- Closes a low service opening in each side of a street sweeper, flush with a flat body side. 300 a year.
- Opening, from its rear upper corner (forward, up): (0, 0) with radius 25, (410, 93) with radius 35, (703, −175), (83, −200).
- The body's lower edge cuts across it: level at −180 until 528 forward, then rising at 26° through a 300 radius.
- Two hinges bond to the inner face, centred 84 and 336 along the upper edge. Their axis runs 20 outside the opening's upper edge. Each holds 2.5 N m.
- A quarter-turn lock with an M16 barrel sits at (513, −78).
- Rain, sun, stones and hand loads. It must stay open by itself.

The body side is flat here, so a flat panel will do and no forming tool is needed. I rout it from 6 mm ASA sheet, stiff enough to be held at only two hinges and one lock. A laser would melt the edges and give off hydrogen cyanide.

The outline is the opening drawn in by 3 mm all round for an even seam. Along the bottom it follows the body's own lower edge, so the line runs through. The lock gets a 16.5 mm hole.

The panel weighs about 0.8 kg. Held level, its centre lies some 150 mm from the hinges' axis, which asks for 1.2 N m; the two hinges hold 5. With no face features, the same piece turned over fits the other side.

CAD program (CadQuery, mm):

```python
"""Hatch in side view: x forward, y up. The opening's rear upper corner lies at (262, 335)."""

import cadquery as cq

FLAP = 6
GAP = 3
SILL_Z = 155
CHIN_Z = 372
NOSE_SEAM_X = 1230
SILL_END_X, SILL_R = 790, 300
HATCH = [(345, SILL_Z - 20, 0), (262, 335, 25), (672, 428, 35), (965, SILL_Z + 5, 0)]
LOCK_AT = (775, 257)
STUD_HOLE = 16.5


def sill():
    """Side view of all that lies above the flank's lower edge."""
    return (
        cq.Workplane("XY")
        .polyline([(-700, SILL_Z), (SILL_END_X, SILL_Z), (NOSE_SEAM_X - GAP / 2, CHIN_Z), (NOSE_SEAM_X - GAP / 2, 1300), (-700, 1300)])
        .close()
        .extrude(FLAP)
        .edges("|Z")
        .edges(cq.selectors.NearestToPointSelector((SILL_END_X, SILL_Z, FLAP / 2)))
        .fillet(SILL_R)
    )


hatch = (
    cq.Workplane("XY")
    .polyline([(x, y) for x, y, r in HATCH])
    .close()
    .offset2D(-GAP)
    .extrude(FLAP)
    .edges("|Z").edges("<X").fillet(HATCH[1][2] - GAP)
    .edges("|Z").edges(">Y").fillet(HATCH[2][2] - GAP)
    .intersect(sill())
)
hatch = hatch.cut(cq.Workplane("XY").pushPoints([LOCK_AT]).circle(STUD_HOLE / 2).extrude(FLAP))

result = hatch
```
